This panel closes the back of a writing desk and keeps the case square when it is pushed sideways. The case sides are 744 mm apart, each with a rebate 12 mm wide and 6 mm deep for the panel. Height is 923 mm, from the underside of the base to an overhanging top. Measured from that underside, the rear edges of the horizontal boards are centred at 11, 207.5, 388.5, 594 and 916 mm; the thinnest is 14 mm. A pigeonhole unit has 12 mm upright ends centred 352.5 mm either side of the middle, from 603 to 908 mm up. It goes in from behind and must come out again. 150 a year, standing near a wall in rooms that turn damp and dry.

A solid board this wide would swell and shrink by several millimetres, so I use 6 mm plywood, which fills the rebates flush. It is routed to 767.6 x 922.8 mm, leaving 0.2 mm at each side and at the top.

The pigeonholes have to come out, so the panel is screwed, not glued. There are 24 countersunk holes of 3.2 mm for 3 mm screws. Ten lie in the two rebates, 200 mm apart, and tie the panel to the sides. Ten more, 250 mm either side of the middle, catch the five boards on their centre lines. The last four hold the pigeonhole ends, 35 and 255 mm above their feet. The heads sink into the sheet, so nothing stands out toward the wall. The panel is varnished.

The part in CadQuery (millimetres):

```python
"""Desk back. z = 0 is the floor, 153 mm below the underside of the base."""

import cadquery as cq

PANEL, THICK, BACK = 18, 22, 6
FIT = 0.2
BACK_REBATE, BACK_SCREW_X = 12, 250
CLEAR_3 = 3.2
HEAD_3 = 6
WIDTH = 780
FOOT_H = 153
WRITING_Z = 756
WAIST_Z = 1084
INNER = WIDTH / 2 - PANEL
RAIL = 15
FLOORS = (FOOT_H + THICK, 368, 549)
SHELF_Z, TOP_Z = WRITING_Z - PANEL, WAIST_Z - THICK
TOP_REBATE = 14
SIDE_TOP = TOP_Z + TOP_REBATE
DESK_SCREW_Z = (FOOT_H + THICK / 2, FLOORS[1] - RAIL / 2, FLOORS[2] - RAIL / 2, SHELF_Z + PANEL / 2, TOP_Z + TOP_REBATE / 2)
SIDE_SCREW_Z = range(220, TOP_Z, 200)
THIN = 9
BAY = 225
NEST_END, NEST_SCREW_Z = 12, (35, 255)
NEST_SCREW_X = 1.5 * BAY + THIN + NEST_END / 2
SIDES = (-1, 1)


def back_screws(*columns):
    """Places down a back, as (z, x) points, from pairs of x and heights."""
    return [(z, s * x) for x, zs in columns for z in zs for s in SIDES]


DESK_BACK_SCREWS = back_screws((BACK_SCREW_X, DESK_SCREW_Z), (INNER + BACK_REBATE / 2, SIDE_SCREW_Z), (NEST_SCREW_X, [WRITING_Z + z for z in NEST_SCREW_Z]))
zs = (FOOT_H, SIDE_TOP - FIT)

result = (
    cq.Workplane("ZX", origin=(0, BACK, 0))
    .moveTo(sum(zs) / 2, 0)
    .rect(zs[1] - zs[0], 2 * (INNER + BACK_REBATE - FIT))
    .extrude(-BACK)
    .pushPoints(DESK_BACK_SCREWS)
    .cskHole(CLEAR_3, HEAD_3, 90)
)
```
